- Axle of an underwater tether spool, which also leads the tether's wires to a slip ring. Yearly need: two.
- Datum: the spool's middle, port positive.
- Spool walls: 25 mm bores, seated at ±55.5, four M4 screws each on a 46 mm circle.
- Starboard, in oil: seal for a 22 mm shaft, −73.5 to −69.5; 20 mm bearing, −82 to −75; slip ring with a 20 mm bore and a flat 9 mm from its axis, −98 to −85, removable from the end.
- Port, in the sea: gear with a 16 mm bore, 93 to 112.5, M4 set screw at 107.5; plain bush with a 12 mm bore, 114 to 124.
- An M10×1 cable fitting enters from the side at 72. Its 2 mm wire bundle leaves at the starboard end.
- Tether pull: 68 N, anywhere within ±49. Speed: 150 rpm.

The wires need a hollow shaft and the walls need broad seats, so I turn both from one aluminium bar, with two 62 mm flanges, 9 mm thick and tapped M4.

- A 15 mm bore runs from the starboard end to 78 mm and stops there. Oil fills it, and the sea cannot enter at the port end.
- The cable fitting screws into about 5 mm of wall.
- With the tether at its port limit, the bush carries 44 N. At the gear's seat that is 44 × 26 mm on about 400 mm³, or 3 MPa, so size follows from the bores and not from strength.
- The seal runs on a 22 mm land, polished and anodised, because bare aluminium would wear.
- Diameters fall from the land to the end, so that bearing and slip ring go on in turn. A flat drives the slip ring, and a groove takes its circlip.
- The port journal is 11.85 mm, 0.15 mm under its bush.
- A flat under the gear's set screw keeps it from turning.

The model, in build123d:

```python
"""Spool shaft."""

import math
from typing import NamedTuple
from build123d import *

INNER = 114
LEAD_IN = 0.5
GEAR_W = 9.5
JOURNAL_D, JOURNAL_L = 12, 10  # bore and length of the port bush
JOURNAL_R = JOURNAL_D / 2 - 0.075
WALL_X = 53.5
WALL_RECESS = 2
DRUM_X = WALL_X + WALL_RECESS
HUB_FLANGE_D, HUB_SCREW_R, SPOOL_SHAFT_D, SPOOL_BORE = 62, 23, 25, 15
PENETRATOR_ANGLE = 200
PENETRATOR_X = 72
RING_CASE_X = -68
RING_BEARING_X = -75
RING_FLOOR_X = -85
SLIP_RING_L = 13
SLIP_RING_FLAT = 9
PLANE_1 = 93
COARSE = {2.5: 0.45, 3: 0.5, 4: 0.7, 5: 0.8, 6: 1, 8: 1.25, 10: 1.5}
DOWN, UP = (0, 0, -1), (0, 0, 1)
BASE = (Align.CENTER, Align.CENTER, Align.MIN)


def polar(radius, angle, about=(0, 0)):
    return about[0] + radius * math.cos(math.radians(angle)), about[1] + radius * math.sin(math.radians(angle))


def ring_of(radius, count, start=0, about=(0, 0)):
    return [polar(radius, start + 360 * k / count, about) for k in range(count)]


class Bulge(NamedTuple):
    """Between two corners of an outline: an arc of this radius, which bulges to the right."""
    radius: float


def outline(corners, plane=Plane.XY):
    """A face through corners (x, y). A third number rounds that corner, or chamfers it if negative."""
    points = [c for c in corners if not isinstance(c, Bulge)]
    bulges = {sum(not isinstance(c, Bulge) for c in corners[:k]) - 1: b.radius for k, b in enumerate(corners) if isinstance(b, Bulge)}
    edges, ends = [], []
    for k, corner in enumerate(points):
        p, size = Vector(*corner[:2]), corner[2] if len(corner) > 2 else 0
        u, v = ((Vector(*points[n % len(points)][:2]) - p).normalized() for n in (k - 1, k + 1))
        half = math.radians(u.get_angle(v)) / 2
        back = size / math.tan(half) if size > 0 else -size
        ends.append((p + u * back, p + v * back))
        if size > 0:
            edges.append(Edge.make_three_point_arc(ends[k][0], p + (u + v).normalized() * (size / math.sin(half) - size), ends[k][1]))
        elif size < 0:
            edges.append(Edge.make_line(*ends[k]))
    for k in range(len(points)):
        a, b = ends[k][1], ends[(k + 1) % len(points)][0]
        if k in bulges:
            rise = math.copysign(abs(bulges[k]) - math.sqrt(max(bulges[k] ** 2 - (b - a).length ** 2 / 4, 0)), bulges[k])
            edges.append(Edge.make_three_point_arc(a, (a + b) / 2 + (b - a).normalized().cross(Vector(UP)) * rise, b))
        elif (b - a).length > 1e-6:
            edges.append(Edge.make_line(a, b))
    face = Face(Wire(edges))
    return plane * (face if face.normal_at().Z > 0 else -face)


def section(profile):
    """The half section (radius, z) of a round piece."""
    return outline(profile, Plane.XZ)


class Bore(NamedTuple):
    """A hole that enters at a point. depth: of its full diameter, or of its thread; sink: the diameter of a countersink or chamfer; seat: a counterbore (diameter, depth)."""
    at: tuple
    d: float
    depth: float
    along: tuple = DOWN
    blind: bool = False
    pitch: float = 0
    sink: float = 0
    seat: tuple = ()
    floor: bool = False  # it ends in a flat floor

    @property
    def mouth(self):
        return self.seat[0] if self.seat else self.d

    def led_in(self, size=LEAD_IN):
        return self._replace(sink=self.mouth + 2 * size)

    @property
    def drill(self):
        return round((self.d - self.pitch) * 20) / 20

    @property
    def drilled(self):
        return self.depth + 2 * self.pitch * self.blind


def tapped(at, d, depth, along=DOWN, blind=True, pitch=None):
    return Bore(at, d, depth, along, blind, pitch or COARSE[d])


def radial(radius, angle, z):
    """The point on a round piece's side, and the way in from there."""
    return {"at": (*polar(radius, angle), z), "along": (*polar(-1, angle), 0)}


def holes(bores):
    """The solids that these holes take away."""
    cutters = []
    for b in bores:
        mouth = [(b.sink / 2, 0), (b.mouth / 2, (b.sink - b.mouth) / 2)] if b.sink else [(b.mouth / 2, 0)]
        mouth += [(b.mouth / 2, b.seat[1]), (b.d / 2, b.seat[1])] if b.seat else []
        core = [(b.drill / 2, b.depth), (b.drill / 2, b.drilled)] if b.pitch and b.blind else []
        wall = [(0, -1), (mouth[0][0], -1), *mouth, (b.d / 2, b.depth), *core, (0, b.drilled + 0.3 * b.drill * b.blind)]
        cutters.append(Solid.revolve(section(wall), 360, Axis.Z).moved(Plane(b.at, z_dir=b.along).location))
    return cutters


def groove(radius, root, start, width):
    """The corners of a square groove, in the order of travel."""
    return [(radius, start), (root, start), (root, start + width), (radius, start + width)]


HUB_SCREWS = ring_of(HUB_SCREW_R, 4, 45)
SLIP_RING_X = RING_FLOOR_X - SLIP_RING_L
SPOOL_END, PILOT_R, FIRST_BORE, HUB_FLANGE_T = SLIP_RING_X - 3, SPOOL_SHAFT_D / 2 - 0.05, 16, 9
SPOOL_BORE_END = PENETRATOR_X + 6
SPOOL_SHAFT_PROFILE = [(SPOOL_BORE / 2, SPOOL_END, -0.5), (9.98, SPOOL_END, -0.3), *groove(9.98, 9.5, SLIP_RING_X - 1.3, 1.3),  # DIN 471
                       (9.98, RING_BEARING_X - 8), (10.005, RING_BEARING_X - 7),
                       (10.005, RING_BEARING_X), (11, RING_BEARING_X, -0.3), (11, RING_CASE_X + 2),
                       (PILOT_R, RING_CASE_X + 2, -0.5), (PILOT_R, -DRUM_X),
                       (HUB_FLANGE_D / 2, -DRUM_X, -0.5), *groove(HUB_FLANGE_D / 2, SPOOL_SHAFT_D / 2, HUB_FLANGE_T - DRUM_X, 2 * (DRUM_X - HUB_FLANGE_T)),
                       (HUB_FLANGE_D / 2, DRUM_X, -0.5),
                       (PILOT_R, DRUM_X), (PILOT_R, PLANE_1, -0.5), (FIRST_BORE / 2 - 0.02, PLANE_1), (FIRST_BORE / 2 - 0.02, INNER - 0.5, -0.8),
                       (JOURNAL_R, INNER - 0.5), (JOURNAL_R, INNER + JOURNAL_L, -1), (0, INNER + JOURNAL_L),
                       (0, SPOOL_BORE_END + 2.7), (SPOOL_BORE / 2, SPOOL_BORE_END)]
SPOOL_SHAFT_HOLES = [*[tapped((*p, s * DRUM_X), 4, HUB_FLANGE_T, (0, 0, -s), False) for s in (-1, 1) for p in HUB_SCREWS],
                     tapped(d=10, depth=7.5, blind=False, pitch=1, **radial(PILOT_R, PENETRATOR_ANGLE, PENETRATOR_X))]
FIRST_SCREW_X, FIRST_FLAT = PLANE_1 + GEAR_W + 5, FIRST_BORE / 2 - 1

with BuildPart() as shaft:
    revolve(section(SPOOL_SHAFT_PROFILE), Axis.Z)
    add(holes(SPOOL_SHAFT_HOLES), mode=Mode.SUBTRACT)
    with Locations((FIRST_FLAT + FIRST_BORE / 2, 0, FIRST_SCREW_X)):
        Box(FIRST_BORE, FIRST_BORE, 6, mode=Mode.SUBTRACT)
    with Locations((SLIP_RING_FLAT + SPOOL_BORE / 2, 0, SPOOL_END)):  # drives the slip ring
        Box(SPOOL_BORE, SPOOL_BORE, RING_FLOOR_X - SPOOL_END, align=BASE, mode=Mode.SUBTRACT)

result = shaft.part
```
